A folding chair is kept shut by drag in four pivots, where a flat steel link turns by up to about 120° beside a round leg tube of 25 mm. Between the tube's crown and the link there is 2 mm before coating; coats take up 0.32 mm of it. A disc spring, 16 mm outside, 8.2 mm bore, 0.7 mm thick and 1.15 mm high when free, sits against the link and turns with it. The part wanted fills the rest, stays still on the tube, centres the spring and gives it a steady surface to rub on. A 6.2 mm rivet shoulder passes through. The spring presses with about 640 N. The drag must not spring back when the hand lets go. Outdoors; 800,000 a year.

Drag that does not spring back calls for a stiff material: a soft washer would twist before it slipped, then push the chair open again. I use nylon with 30% glass, PA6-GF30, which is hard and moulds accurately.

Thickness sets the squeeze. At the tube's crown the washer is 0.95 mm, so with the spring's 1.15 mm and 0.32 mm of coat there is 2.42 mm in a 2 mm gap. The 0.42 mm over is shared by the spring and the tube's own give.

Underneath, a saddle of 12.5 mm radius sits on the tube. It cannot turn there, so only the flat face rubs, under the spring's inner rim. The washer is 16 mm across, like the spring. A collar 8 mm in diameter and 0.5 mm high enters the spring's 8.2 mm bore and centres it, and a 6.4 mm bore clears the rivet.

It is injection moulded along its axis, parted at the flat face, with no undercuts.

CAD program (CadQuery, mm):

```python
"""Friction washer. Its saddle lies on the leg, whose crown is at z = 0, so only the flat face rubs, on the disc spring."""

import cadquery as cq

LEG_D = 25
FRICTION_D, FRICTION_BORE, FRICTION_T = 16, 6.4, 0.95  # hard, so it doesn't wind up; its drag keeps the chair folded
COLLAR_D, COLLAR_H = 8, 0.5  # centres the disc spring

leg = (
    cq.Workplane("YZ", origin=(0, 0, -LEG_D / 2))
    .circle(LEG_D / 2)
    .extrude(LEG_D / 2, both=True)
)

washer = (
    cq.Workplane("XY", origin=(0, 0, FRICTION_T))
    .circle(FRICTION_D / 2)
    .extrude(-LEG_D / 2)
    .faces(">Z")
    .workplane()
    .circle(COLLAR_D / 2)
    .extrude(COLLAR_H)
    .faces(">Z")
    .workplane()
    .hole(FRICTION_BORE)
    .cut(leg)
)

result = washer
```
